- Forms the working end of a clamp's nut: it runs on the bolt, presses on the clamp and can push it open.
- Heights in mm from the bush's lower end.
- Bolt: stainless, M6 × 1, 6g. Its tip, flared to Ø6.6 × 0.8, starts at 33.3 and comes down as the nut is backed off. It must stop the bush after 17.5 mm.
- Clamp: stainless fork, slot 8.4 wide, underside at 6.3, thrust face at 10 in a recess Ø13.4. A slot 13.4 wide lies below the fork.
- Nut: stainless, lower face at 12, bore 9 H7 up to 31.3. It passes 3 N m to the bush.
- Indicator: flange Ø8.5, rests on the bush's top at 30.3.
- Thrust 2.4 kN, opened weekly, traces of grease, 150 °C.
- 1,500 a year.

Everything that slides under load is on this piece, against stainless steel on both sides. Nickel silver doesn't gall there, and it turns and taps well.

From below come a 13 mm foot for jacking, an 8 mm neck with 0.2 mm a side in the slot, and a 12 mm thrust shoulder. The seat carries 2.4 kN on about 36 mm², or 67 MPa. The thread is 10 mm long, from 5 to 15. Above it the bore opens to 7 mm, so the bolt's flared tip travels freely and then stops at the thread's end.

The spigot is 9.05 h7 over 12 mm, which leaves 0.02 to 0.05 mm of interference in the nut. I estimate 48 MPa at the loosest, so 48 × 0.1 × π × 9 × 12 × 4.5 = 7.3 N m against the spanner's 3. A pilot of 8.95 mm above it guides the pressing.

The part in FreeCAD (millimetres):

```python
"""Threaded bush. Foot, neck, thrust shoulder and thread: all that slides under load."""

import FreeCAD as App
import Part
from FreeCAD import Vector

THREAD = 6  # M6, ISO 261
FOOT_T = 1.6
NECK_D = 8
SHOULDER_Z = 10
SHOULDER_D = 12
SHOULDER_T = 2
SLEEVE_D = 13
BREAK = 0.3
NECK_BORE = 6.4
THREAD_FROM = 5
THREAD_TO = 15
TIP_BORE = 7  # room for the bolt's flared tip
BUSH_L = 30.3
BUSH_SEAT = 9
BUSH_GRIP = 0.05  # interference, which carries the spanner's torque
GRIP_L = 12  # the rest of the spigot is a pilot
SLEEVE_Z = SHOULDER_Z + SHOULDER_T
PILOT_D = BUSH_SEAT - BUSH_GRIP

foot, grip, pilot = SLEEVE_D / 2, (BUSH_SEAT + BUSH_GRIP) / 2, PILOT_D / 2
points = [(0, 0), (foot - BREAK, 0), (foot, BREAK), (foot, FOOT_T), (NECK_D / 2, FOOT_T), (NECK_D / 2, SHOULDER_Z),
          (SHOULDER_D / 2, SHOULDER_Z), (SHOULDER_D / 2, SLEEVE_Z), (grip, SLEEVE_Z), (grip, SLEEVE_Z + GRIP_L),
          (pilot, SLEEVE_Z + GRIP_L + BREAK), (pilot, BUSH_L - BREAK), (pilot - BREAK, BUSH_L), (0, BUSH_L), (0, 0)]
profile = Part.Face(Part.makePolygon([Vector(x, 0, z) for x, z in points]))
bush = profile.revolve(Vector(0, 0, 0), Vector(0, 0, 1), 360)
bush = bush.cut(Part.makeCylinder(NECK_BORE / 2, THREAD_FROM))
bush = bush.cut(Part.makeCylinder(THREAD / 2, BUSH_L))
bush = bush.cut(Part.makeCylinder(TIP_BORE / 2, BUSH_L - THREAD_TO, Vector(0, 0, THREAD_TO)))

result = bush.removeSplitter()
Part.show(result)
```
